Two hydraulic motors turn the spindle of a drilling head through one common wheel, which is to be designed here.

- Each motor drives an 18-tooth pinion: module 4, 20°, 62 mm long, teeth thinned by 0.125 mm, up to 880 Nm. The pinions sit on opposite sides, and their axes can still be set to suit the wheel.
- The spindle must get at least 4,800 Nm. Its speed should fall no more than this requires.
- Spindle seat: 70.09 mm, shoulder to spacer 60 mm. A 20 mm wide key stands up to 39.5 mm from the axis.
- Housing: round chamber, 224 mm across.
- Fluid grease; both directions, with shocks from the rods.
- One wheel in each head, 25 heads a year.

Two motors give 1,760 Nm, so the ratio must be at least 2.73. With 18-tooth pinions that means 49.1 teeth; I take 50. They give 1,760 x 50/18 = 4,890 Nm, and a larger wheel would only cost speed. The tips are at 208 mm, which leaves 8 mm all round in the chamber. The pinions go on 136 mm centres.

At each mesh the tooth force is 880 / 0.036 = 24.4 kN, with shocks. I therefore use 16MnCr5, hobbed, hardened and ground, over the full 60 mm width. The teeth are thinned by 0.125 mm, like those of the pinions, which gives 0.25 mm of backlash. Sharp corners at the tooth roots would start cracks under the shocks, so the roots have fillets of 1.5 mm radius: the wheel must be cut with a hob of that tip radius, and the fillets that it leaves must stay. They end 1.2 mm above the root circle as modelled, and 1.6 mm as the hob leaves them; the pinions bear on the flanks only from 2.3 mm up.

The bore is 70.00, so on the 70.09 seat it is a shrink fit, without play when the drive reverses. A keyway to 39.9 mm from the axis clears the key's top, and its corners have 0.6 mm radii. The body stays solid: 55 mm of steel remain between keyway and tooth roots.

The model, in FreeCAD:

```python
"""Gear wheel."""

import math
import FreeCAD as App
import Part
from FreeCAD import Vector

SIDES = (-1, 1)  # the two flanks of a tooth
MODULE = 4
WHEEL_TEETH = 50
GEAR_W = 60
BACKLASH = 0.25
WHEEL_SEAT = 70


def involute(teeth):
    """A spur gear's outline, 20 degrees, with a tooth on the x axis."""
    pitch, angle = MODULE * teeth / 2, math.radians(20)
    base, root, tip = pitch * math.cos(angle), pitch - 1.25 * MODULE, pitch + MODULE
    roll = lambda r: math.tan(math.acos(base / r)) - math.acos(base / r)
    half = lambda r: (math.pi * MODULE - BACKLASH) / 4 / pitch + roll(pitch) - roll(r)
    at = lambda r, a: Vector(r * math.cos(a), r * math.sin(a), 0)
    start, edges = root + 1.17, []  # with the base circle inside the root circle, as on this wheel, a fillet of 1.5 radius meets the flank here
    foot = half(root) + 1.23 / root  # and the root circle here
    radii = [start + (tip - start) * (k / 5) ** 1.5 for k in range(6)]
    for k in range(teeth):
        mid, step = 2 * math.pi * k / teeth, 2 * math.pi / teeth
        flanks, fillets = [], []
        for s in SIDES:
            flank = Part.BSplineCurve()
            flank.interpolate([at(r, mid + s * half(r)) for r in radii])
            flanks.append(flank)
            fillets.append(Part.Arc(at(start, mid + s * half(start)), at(root + 0.33, mid + s * (half(root) + 0.3 / root)), at(root, mid + s * foot)))
        crest = Part.Arc(at(tip, mid - half(tip)), at(tip, mid), at(tip, mid + half(tip)))
        gap = Part.Arc(at(root, mid + foot), at(root, mid + step / 2), at(root, mid + step - foot))
        edges += [fillets[0], flanks[0], crest, flanks[1], fillets[1], gap]
    return Part.Face(Part.Wire([e.toShape() for e in edges]))


KEY_W = 20
WHEEL_KEYWAY = 39.9
KEYWAY_R = 0.6


def make_gear_wheel():
    wheel = involute(WHEEL_TEETH).extrude(Vector(0, 0, GEAR_W))
    bore = Part.makeCylinder(WHEEL_SEAT / 2, GEAR_W)
    keyway = Part.makeBox(WHEEL_KEYWAY, KEY_W, GEAR_W, Vector(0, -KEY_W / 2, 0))
    corners = [e for e in keyway.Edges
               if e.BoundBox.ZLength > GEAR_W / 2 and abs(e.CenterOfMass.x - WHEEL_KEYWAY) < 1e-3]
    keyway = keyway.makeFillet(KEYWAY_R, corners)
    return wheel.cut(bore).cut(keyway)


result = make_gear_wheel()
Part.show(result)
```
